Flasks dry at the side of our freeze dryer, each on a rubber valve. I need the pipe that links a valve to the vacuum chamber and holds it up. There are four to a machine, 1,200 a year.

Measure outward from the chamber's inner face. The wall is 6 mm stainless 304 with a 19.3 mm hole, and nothing may stand proud inside. The valve's rubber sleeve has a 17.5 mm bore and reaches from 70 to 130 mm; it is pushed on by hand from outside and must seal and grip by its own squeeze. At 130 mm the valve's turning stem begins. Before the valve is fitted, the cabinet's side sheet slides down past the pipe's end, with its inner face at 128.5 mm.

Pushing a flask on loads the valve with up to 65 N across the pipe, 144 mm out. The valve's narrowest passage is 10 mm. Water vapour and some acetonitrile pass through, under full vacuum.

A straight piece of standard tube does the whole job: 19.05 mm outside, 1.6 mm wall, stainless 304. It welds to the chamber's wall, and vapour and acetonitrile don't harm it.

The diameter suits both ends. It leaves 0.25 mm in the wall's hole for welding, and it stretches the 17.5 mm sleeve by 1.55 mm, which both seals and holds the valve. The bore is 15.9 mm, wider than the valve's 10 mm passage, so the pipe doesn't throttle the vapour.

Length is 127 mm. That starts flush with the chamber's inside and ends 1.5 mm short of the side sheet, which can then slide past. It also stays 3 mm clear of the turning stem and lies 57 mm deep in the sleeve.

The flask's push bends the pipe most at the wall's outer face: 65 x (144 - 6) = 9.0 N m over 353 mm³, or 25 MPa.

The ends are sawn and get 0.3 mm chamfers, so that no sharp edge cuts the rubber as it is pushed on.

The part in build123d (millimetres):

```python
"""Valve stub."""

from build123d import *

WIDTH = 644
SIDE = WIDTH / 2
ROOM_W = 384
PORT_D = 19.05
VALVE_STUB = (PORT_D, 1.6, SIDE - 3 - ROOM_W / 2)
TUBE_CHAMFER = 0.3
CUT = Mode.SUBTRACT


def tube(d, wall, length):
    with BuildPart() as piece:
        with BuildSketch():
            Circle(d / 2)
            Circle(d / 2 - wall, mode=CUT)
        extrude(amount=length)
    return piece.part


pipe = tube(*VALVE_STUB)

with BuildPart() as piece:
    add(pipe)
    chamfer(piece.faces().filter_by(GeomType.PLANE).edges(), TUBE_CHAMFER)

result = piece.part
```
